A free-running track wheel stands out from the side plate of a small robot on a single M4 screw. Something must hold the wheel at its distance and keep the axle stiff. Distances run outward from the plate's outer face.

- Plate: slot 4.3 wide and 8.3 long. The axle can be clamped up to 2 mm either side of its middle.
- Bearing: the inner ring's face is at 23.7. The ring is 6.9 across; nothing may touch the shield or outer ring beyond it.
- A cover that turns with the wheel surrounds the axle from 18.5 outward, with an 8.4 hole.
- The M4 screw runs right through and clamps ring, this piece and plate together.
- Load: 26 N across the axis at 31, from any side, while the wheel turns; also 7 N sideways where the track under the wheel meets the floor, 29.6 from the axis.
- Indoors, in view beside the track.
- 8,000 a year.

A bare M4 screw, 31 mm out from the plate, would see about 270 MPa. Clamped inside a stiff sleeve it carries mainly tension, so the sleeve's diameter is what matters. The bearing's inner ring and the cover's hole limit it, and I take 6.6 mm with a 4.1 mm bore.

Just above the foot the moment is 26 x 28.5 = 740 N mm. The side load adds up to 210. On a section modulus of 24 mm³ that is 40 MPa at most. The section is 21 mm², so about 840 N of clamping keeps all of it in compression.

At the plate a 6.6 mm end would have little more than 1 mm of seat either side of the slot. A foot 11 mm across and 2.5 high gives almost 3 mm each side. Its corner to the sleeve is rounded by 0.4 mm.

The seat on the plate sets the clamping. The moment there is 26 x 31 + 210 = 1,016 N mm. With the axle at an end of its travel, the slot runs out past the foot's edge on one side. That leaves 53 mm² of seat, with its middle 0.86 mm off the axis. The far edge lifts once the clamping force is borne more than 0.51 mm off the axis toward the open side, so it takes 1,016 / 0.51 = about 2,000 N to keep the seat closed. An M4 screw of class 8.8 tightened to 2 N m, above the nut's own drag, gives about 2,000 / (0.2 x 4) = 2,500 N. The sleeve then sees 2,500 / 21 + 40 = 160 MPa at most, and 6061-T6 yields at about 240.

The piece is turned from 6061-T6 bar, 23.7 mm long, and black anodised because it shows.

The model, in CadQuery:

```python
"""Axle standoff."""

import math
import cadquery as cq

WHEEL_Y = 71
SHEET, BEND_R = 2, 2
DECK_W = 72
TAB_IN = DECK_W / 2 + BEND_R
TAB_OUT = TAB_IN + SHEET
LEAD_IN = 0.4
BEARING_W = 5
SPACER_L = 5
BEARING_FLOAT = 0.4  # the inboard bearing locates the wheel; the outboard one stands this far off its shoulder, so that the axle screw loads no balls
SHOULDER_Z = (SPACER_L - BEARING_FLOAT) / 2
BEARING_IN = SHOULDER_Z + BEARING_W
STANDOFF_D, STANDOFF_BORE, FOOT_D, FOOT_H = 6.6, 4.1, 11, 2.5  # the foot bridges the slot
STANDOFF_L = WHEEL_Y - BEARING_IN - TAB_OUT

r, foot_r, bore_r = STANDOFF_D / 2, FOOT_D / 2, STANDOFF_BORE / 2
arc_mid = LEAD_IN * (1 - math.sqrt(0.5))

standoff = (
    cq.Workplane("XZ")
    .moveTo(bore_r, 0)
    .lineTo(foot_r - LEAD_IN, 0)
    .lineTo(foot_r, LEAD_IN)
    .lineTo(foot_r, FOOT_H - LEAD_IN)
    .lineTo(foot_r - LEAD_IN, FOOT_H)
    .lineTo(r + LEAD_IN, FOOT_H)
    .threePointArc((r + arc_mid, FOOT_H + arc_mid), (r, FOOT_H + LEAD_IN))
    .lineTo(r, STANDOFF_L)
    .lineTo(bore_r + LEAD_IN / 2, STANDOFF_L)
    .lineTo(bore_r, STANDOFF_L - LEAD_IN / 2)
    .close()
    .revolve(360, (0, 0, 0), (0, 1, 0))
)

result = standoff
```
